Closing the air cylinder of a robot gripper at up to 8 bar, this lid sits on a flat seat, the datum, between two rails 45 mm apart, 42 mm long and 5 mm high that carry the robot's adapter. Below it lies a 35 mm bore whose mouth widens to 36.2 mm over the top 1.65 mm; a piston hub of 16 mm stops against the lid at 1 mm above the datum, while the piston's disc stays 5.5 mm below it. Air enters through a recess in the bore's wall, 6.5 mm wide, from 3.6 mm below the datum downwards, and the lid must seal above that and leave the inlet open. From the bore's centre, first across the rails and then along them, M4 threads for button-head screws (7.6 x 2.2 mm) lie at ±14.3, ±17, 2 mm air holes at ±18, 9.5, and a 2 mm pin, 2.5 mm proud, at 8, 18.6; the air must pass on to adapter O-rings 1 mm thick in seats 0.7 mm deep, or be plugged with M3 screws, and 600 are needed a year.

At 8 bar the air lifts the lid with 962 mm² × 0.8 MPa = 770 N, or 193 N per M4 screw. Aluminium 6061 is ample, milled from flat bar in two set-ups and anodised.

The plate is 4.95 mm thick, 0.05 mm under the rails. The adapter therefore rests on the rails while its O-rings are squeezed 25%. Screw pockets 2.5 mm deep sink the heads 0.3 mm below the top. They run out to the edge, since an 8 mm pocket at ±17 mm leaves no wall there.

A 34.9 mm spigot carries an O-ring 2.5 mm below the seat, past the bore's widened mouth. The ring's groove ends at 3.5 mm, just above the air inlet. The spigot ends at 4.3 mm and covers the inlet's top 0.7 mm; from there to the raised piston's disc at 5.5 mm the inlet stays open, 6.5 × 1.2 = 7.8 mm² against the 3.1 mm² of a 2 mm air hole. A 28 mm dish takes the piston hub and leaves 3.95 mm of metal above it.

The air holes are M3 threads with O-ring seats underneath, 0.8 mm deep for a 1 mm cord. The off-centre pin hole lets the lid seat one way round only.

CAD program (CadQuery, mm):

```python
"""Cylinder cover."""

from math import radians, tan
import cadquery as cq

CLEAR = {3: 3.4, 4: 4.5, 5: 5.5, 6: 6.6}
DRILL_POINT = 140
EDGE = 0.3
FINE_EDGE = 0.2
HEIGHT = 55
SEAT_Z = 50
DIRECT_X = 18
DIRECT_Y = 9.5
COVER_GROOVE_D = 32.6
COVER_GROOVE_W = 2
COVER_GROOVE_Z = -2.5
AIR_SEAT_D = 4.5
AIR_SEAT_DEPTH = 0.8
COVER_L, COVER_W, COVER_SUNK = 44.2, 41.6, 0.05
COVER_T = HEIGHT - SEAT_Z - COVER_SUNK
COVER_SCREW_X, COVER_SCREW_Y = 14.3, 17
POCKET_W, POCKET_DEPTH = 8, 2.5
SPIGOT_D, SPIGOT_H, DISH_D, DISH_Z = 34.9, 4.3, 28, 1
PIN_AT = (8, 18.6)
PIN_HOLE_D = 2.2
PIN_HOLE_DEPTH = 3
SIDES = (1, -1)
COVER_HOLES = [(i * COVER_SCREW_X, j * COVER_SCREW_Y) for i in SIDES for j in SIDES]
DIRECT_HOLES = [(i * DIRECT_X, DIRECT_Y) for i in SIDES]


def point_of(d):
    """Height of a drill's point."""
    return d / 2 / tan(radians(DRILL_POINT / 2))


cover = cq.Workplane("XY").box(COVER_L, COVER_W, COVER_T, centered=(True, True, False))

# Screw pockets, open to the front and the back
cover = (
    cover.faces(">Z").workplane(origin=(0, 0, COVER_T))
    .pushPoints([(x, 2 * y) for x, y in COVER_HOLES])
    .slot2D(2 * COVER_SCREW_Y + POCKET_W, POCKET_W, 90)
    .cutBlind(-POCKET_DEPTH)
    .faces(">Z").edges().chamfer(EDGE)
)

# Spigot with its O-ring groove, and the dish that takes the piston's hub
r, root = SPIGOT_D / 2, COVER_GROOVE_D / 2
upper, lower = COVER_GROOVE_Z + COVER_GROOVE_W / 2, COVER_GROOVE_Z - COVER_GROOVE_W / 2
spigot = (
    cq.Workplane("XZ")
    .polyline([(0, 0), (r, 0), (r, upper), (root, upper), (root, lower), (r, lower),
               (r, -SPIGOT_H), (0, -SPIGOT_H)])
    .close()
    .revolve(360, (0, 0), (0, 1))
)
cover = (
    cover.union(spigot)
    .faces("<Z").workplane(origin=(0, 0, -SPIGOT_H))
    .hole(DISH_D, SPIGOT_H + DISH_Z)
    .faces("<Z").edges().chamfer(EDGE)
)

cover = (
    cover.faces(">Z").workplane(origin=(0, 0, COVER_T))
    .pushPoints(COVER_HOLES)
    .hole(CLEAR[4])
)

# Direct air ports M3
cover = (
    cover.faces(">Z").workplane(origin=(0, 0, COVER_T))
    .pushPoints(DIRECT_HOLES)
    .cskHole(3, 3 + 2 * EDGE, 90)
)
air_seats = cq.Workplane("XY").pushPoints(DIRECT_HOLES).circle(AIR_SEAT_D / 2).extrude(AIR_SEAT_DEPTH)
cover = cover.cut(air_seats)

pin_hole = (
    cq.Workplane("XZ", origin=(*PIN_AT, 0))
    .polyline([(0, 0), (PIN_HOLE_D / 2 + FINE_EDGE, 0), (PIN_HOLE_D / 2, FINE_EDGE),
               (PIN_HOLE_D / 2, PIN_HOLE_DEPTH), (0, PIN_HOLE_DEPTH + point_of(PIN_HOLE_D))])
    .close()
    .revolve(360, (0, 0), (0, 1))
)
cover = cover.cut(pin_hole)

result = cover
```
